Robot users add their own air hoses and need somewhere to clip them at the elbow.

- Mounts on a flat machined pad on the elbow's side, about 54 mm wide and 140 high, by two M6 screws 104 mm apart, one above the other. The pad's middle is the datum.
- Offers places for at least six hose clips with M6 screws, 25 mm or more apart, standing at least 50 mm clear of the pad.
- Reaches no more than 130 mm out from the pad.
- Carries 100 N at its outermost clip, in any direction, as the arm moves.
- Works indoors beside moving hoses.

The yearly need is 200.

Clips need a flat plate that stands away from the elbow, so I fold one from 3 mm S235. Laser cutting makes the outline and holes, and one 90° bend makes the angle.

The mounting leg is 136 mm high, to take both screws within the pad. The bend lies at the pad's edge, and the other leg stands out 117 mm. It has six 6.6 mm holes in two columns, 59 and 97 mm from the pad, with rows 31 mm apart. Plain holes let users fit any clip with a screw and nut.

The weak direction is a push square to the standing leg. At the outer column, 100 × 95.5 ÷ (98 × 3² ÷ 6) = 65 MPa where the mounting leg meets the bend, well within S235.

The standing leg is 98 mm wide, less than the mounting leg. The cut beside it ends before the bend, so the fold doesn't tear. Corners are rounded for the hoses' sake.

The part in CadQuery (millimetres):

```python
"""Elbow bracket. The origin is the pad's middle; x runs across the pad, y up it and z out from it."""

import math
import cadquery as cq

CLEAR = {6: 6.6}
PLATE = 3
ELBOW_PAD_HOLES = ((0, -52), (0, 52))

# the bend, across the flat blank at u = 26
K = 0.43
radius = 1.5 * PLATE
outer = radius + PLATE
allowance = math.radians(90) * (radius + K * PLATE)
start = 26 - allowance / 2
rise = outer - (26 + allowance / 2)  # from u on the blank to z on the standing leg

# pad, bend and standing leg
bracket = (
    cq.Workplane("XZ", origin=(0, 68, 0))
    .moveTo(-24, 0)
    .lineTo(start, 0)
    .tangentArcPoint((outer, outer))
    .lineTo(start + outer, 140 + rise)
    .lineTo(start + radius, 140 + rise)
    .lineTo(start + radius, outer)
    .tangentArcPoint((-radius, -radius))
    .lineTo(-24, PLATE)
    .close()
    .extrude(98)
)

# the pad runs on below the leg
bracket = bracket.union(
    cq.Workplane("XY", origin=(-24, -68, 0)).box(40, 38, PLATE, centered=False)
)

# rounded corners
bracket = bracket.edges("|Z and (<X or <Y)").fillet(4)
bracket = bracket.edges("|X and >Z").fillet(4)
bracket = bracket.edges(cq.selectors.NearestToPointSelector((16, -30, PLATE / 2))).fillet(2)

pad_holes = (
    cq.Workplane("XY")
    .pushPoints(ELBOW_PAD_HOLES)
    .circle(CLEAR[6] / 2)
    .extrude(PLATE)
)

# the six holes in the standing leg are left free for the users' clips
leg_holes = (
    cq.Workplane("YZ", origin=(start, 0, 0))
    .pushPoints([(v, u + rise) for u in (82, 120) for v in (-12, 19, 50)])
    .circle(CLEAR[6] / 2)
    .extrude(outer + 1)
)

result = bracket.cut(pad_holes).cut(leg_holes)
```
